- Job: first gear on the small motors of a robot vacuum, two for the wheels and two for the side brushes. One design has to serve all four.
- Motor shaft: plain, 2.00 mm across.
- Mating wheels, module 0.5, 20 degree pressure angle, profile shift -0.3: 30 teeth at 10 mm centre distance with a 3.8 mm face, and 55 teeth at 16.25 mm with a 3 mm face. Both are acetal.
- Load: up to 10 mN m, at up to 6,000 rpm, with frequent reversing at the wheels.
- Environment: greased, closed gear case.
- Quantity: 400,000 a year.

Both centre distances lead to the same gear: 2 × 10/0.5 - 30 = 10 teeth, and 2 × 16.25/0.5 - 55 = 10. A shift of +0.3 balances the wheels' -0.3 and thickens the roots, which ten teeth need.

It is free-cutting brass, turned from bar and hobbed. Brass carries the motor's heat and speed well against acetal. The length is 4 mm, which covers the wider mating face.

Only 1 mm of metal remains between bore and tooth root, so a press fit would have a very narrow window. The bore is therefore 2.02 mm, slides on, and is bonded with retaining compound. At 10 mN m the joint carries 10 N on π × 2 × 4 = 25 mm², or 0.4 MPa.

The part in build123d (millimetres):

```python
"""Pinion."""

import math
from build123d import *

DRAFT = 0.6
SIDES = (1, -1)  # right, left
PRESSURE_ANGLE, SHIFT, BACKLASH = 20, 0.3, 0.08
WHEEL_STAGES = [(0.5, 10, 30), (0.6, 12, 32), (0.6, 14, 42), (0.8, 13, 37)]
PINION_LENGTH = 4
SMALL_BORE = 2.02


def polar(radius, angle, centre=(0, 0)):
    return centre[0] + radius * math.cos(math.radians(angle)), centre[1] + radius * math.sin(math.radians(angle))


def discs(d, *points):
    return [Pos(*p) * Face(Wire.make_circle(d / 2)) for p in points or [(0, 0)]]


def drafted(outlines, start, end, draft=DRAFT, along="z"):
    """Solids from outlines that lie at start and narrow toward end. Along x the outlines are (y, z), along y they are (x, z)."""
    plane, way = {"z": (Plane.XY, 1), "x": (Plane.YZ, 1), "y": (Plane.XZ, -1)}[along]
    start, end, solids = way * start, way * end, []
    for outline in outlines if isinstance(outlines, list) else [outlines]:
        for face in outline.faces():
            solid = Solid.extrude(Pos(0, 0, start) * face, (0, 0, end - start))
            if draft:
                sides = [f for f in solid.faces() if abs(f.normal_at().Z) < 1e-6]
                solid = solid.draft(sides, Plane((0, 0, start), z_dir=(0, 0, end - start)), draft)
            solids.append(plane.location * solid)
    return solids


def pad(outlines, start, end, draft=DRAFT, along="z"):
    add(drafted(outlines, start, end, draft, along))


def pocket(outlines, start, end, draft=DRAFT, along="z"):
    add(drafted(outlines, start, end, draft, along), mode=Mode.SUBTRACT)


def holes(d, points, start, end, along="z"):
    pocket(discs(d, *points), start, end, 0, along)


def teeth(module, count, shift, gap_behind=False):
    """Involute outline with a tooth on +x, or with a gap on -x."""
    alpha = math.radians(PRESSURE_ANGLE)
    involute = lambda a: math.tan(a) - a
    pitch = module * count / 2
    base, tip, root = pitch * math.cos(alpha), pitch + module * (1 + shift), pitch - module * (1.25 - shift)
    half = lambda r: math.degrees((math.pi / 2 + 2 * shift * math.tan(alpha) - BACKLASH) / count + involute(alpha) - involute(math.acos(min(base / r, 1))))
    foot, step, edges = max(base, root), 360 / count, []
    foot = root if foot - root < 0.05 else foot
    for k in range(count):
        middle = k * step + (180 + step / 2 if gap_behind else 0)
        at = lambda r, way: polar(r, middle + way * half(r))
        for way in SIDES:
            edges.append(Edge.make_three_point_arc(at(foot, way), at((foot + tip) / 2, way), at(tip, way)))
            if foot > root:
                edges.append(Edge.make_line(at(root, way), at(foot, way)))
        edges.append(Edge.make_line(at(tip, -1), at(tip, 1)))
        edges.append(Edge.make_line(at(root, 1), polar(root, middle + step - half(root))))
    return Face(Wire(edges))


stage = WHEEL_STAGES[0]
bore = SMALL_BORE

with BuildPart() as gear:
    pad(teeth(stage[0], stage[1], SHIFT), 0, PINION_LENGTH, 0)
    holes(bore, [(0, 0)], 0, PINION_LENGTH)

result = gear.part
```
